The job: a wheel that hangs in a bight of vacuum hose on a robot arm, pulled down by a spring reel to keep the hose taut.

- Hose: 42 outside; its centre line must not bend tighter than 85 mm. The two legs run 178 apart.
- Axle: a shoulder screw, 10 in diameter, with 40 mm between its head and the slide that carries it. A 0.5 mm shim lies at each end.
- Two ball bearings, 10 × 19 × 5, are to be used.
- Pull: 30 N in all, 15 N in each leg.
- The wheel rides on a moving arm, so keep it light.
- Dry, dusty hall. 120 a year.

The legs' spacing sets the size. With 42 for the hose and 4 for play, the groove's root is 178 − 42 − 4 = 132 mm across. The hose then bends at 66 + 21 = 87 mm, inside its limit. The groove is 5 mm deep, on a radius of 23.5, close to the hose's own.

At 30 N strength hardly counts, so I print it in PA12 powder with thin walls. The rim is hollow and open at the back, with 3 mm at the front and 3.5 mm under the groove; loose powder falls out. A 6 mm web with six rounded windows joins it to a 29 mm hub.

The bearings press into seats at both ends, 0.08 mm under size, against shoulders. The wheel is 39 mm wide, the axle's 40 less the shims.

Neither fit is safe straight from the printer, which strays by some 0.2 mm. A seat can come out 0.12 mm too wide for its bearing. And with shoulders 29 mm apart, shoulders, bearings and shims fill the axle, 29 + 2 × 5 + 2 × 0.5 = 40 mm, so a wheel that prints long is clamped by the screw's head through its bearings. So the seats are printed 0.5 mm smaller across and 0.5 mm shallower, then bored to 18.92 mm with their shoulders 28.8 mm apart; that leaves 0.2 mm of end play. The model shows the wheel after boring.

The model, in FreeCAD:

```python
"""Hose pulley."""

import math
import FreeCAD as App
import Part
from FreeCAD import Vector

PULLEY_D = 142
PULLEY_ROOT = 132
PULLEY_W = 40
PULLEY_PIN = 10
PULLEY_BEARING, PULLEY_GRIP, PULLEY_HUB, PULLEY_SHIM = (PULLEY_PIN, 19, 5), 0.08, 29, (13, 0.5)  # two ball bearings 6800, pressed in, each behind a shim
PULLEY_PLAY = 0.2  # end play on the axle

half, r, hub = PULLEY_W / 2 - PULLEY_SHIM[1], PULLEY_D / 2, PULLEY_HUB / 2
# The seats as bored; they are printed 0.5 smaller across and 0.5 shallower
seat, floor = (PULLEY_BEARING[1] - PULLEY_GRIP) / 2, half - PULLEY_BEARING[2] - PULLEY_PLAY / 2
bore = [(seat + 0.4, half), (seat, half - 0.4), (seat, floor), (seat - 1.5, floor)]

points = [(r, half - 5), (r, half), (46, half), (44, 4), (hub + 1, 4), (hub, half), *bore, *[(x, -z) for x, z in bore[::-1]], (hub, -half),
          (hub + 1, -2), (47.5, -2), (49, half - 3), (62.5, half - 3), (62.5, -half), (r, -half), (r, 5 - half)]
# The web side below z = 0 runs down to the closed end of the rim
points = [(x, z) for x, z in points]
outline = Part.makePolygon([Vector(x, 0, z) for x, z in points])
groove = Part.Arc(Vector(r, 0, 5 - half), Vector(PULLEY_ROOT / 2, 0, 0), Vector(r, 0, half - 5)).toShape()
profile = Part.Face(Part.Wire(outline.Edges + [groove]))
pulley = profile.revolve(Vector(0, 0, 0), Vector(0, 0, 1), 360)

corners = [Vector(32 + 17 * math.cos(math.radians(a)), 17 * math.sin(math.radians(a)), -5) for a in (180, 300, 60)]
window = Part.Face(Part.makePolygon(corners + corners[:1])).extrude(Vector(0, 0, 10))
window = window.makeFillet(4, [e for e in window.Edges if e.BoundBox.ZLength > 9])
windows = [window.rotated(Vector(0, 0, 0), Vector(0, 0, 1), 60 * i) for i in range(6)]
pulley = pulley.cut(windows)

result = pulley
Part.show(result)
```
